- Guides one end of a magnetic piston in its tube and keeps metal off the bore.
- Tube bore: 38.1 mm, finished stainless.
- Seat on the piston: 33.95 mm in diameter and 12 mm long, between a shoulder and a steel washer, both 37.1 mm across. The washer is fitted after this part.
- Side pull of the magnets: about 190 N, over two such parts.
- Sliding speed up to 500 mm/s, greased.
- From 20 °C at assembly to 50 °C at work; it must never bind.
- Yearly need: 1,200.

Because the washer goes on last, the ring can be closed and slip over the end of its seat; it needs no split. I turn it from acetal tube, in a PTFE-filled bearing grade that runs well on stainless.

Heat sets the outside diameter. Acetal grows about 0.11 mm per metre and degree, so 30 °C adds 0.13 mm to a 38 mm ring. I make it 37.9 mm, with 0.2 mm of play when cold, and it stays free. It still stands 0.4 mm proud of the shoulder and washer, so they don't reach the bore.

The ring's bore is 34 mm, an easy fit on the seat, and its length is 11.9 mm, so the washer doesn't pinch it. Each ring takes 95 N over about 38 x 11.3 mm, or 0.22 MPa.

The part in CadQuery (millimetres):

```python
"""Wear ring."""

import cadquery as cq

INCH = 25.4
BORE = 1.5 * INCH
EDGE = 0.3  # chamfer of all four edges
WEAR_RING_D, WEAR_RING_ID, WEAR_SEAT_L = BORE - 0.2, 34, 12  # free up to 60 C
WEAR_RING_L = WEAR_SEAT_L - 0.1
outside = WEAR_RING_D
inside = WEAR_RING_ID
length = WEAR_RING_L
edge = EDGE

result = (
    cq.Workplane("XY")
    .circle(outside / 2)
    .circle(inside / 2)
    .extrude(length)
    .edges("%CIRCLE")
    .chamfer(edge)
)
```
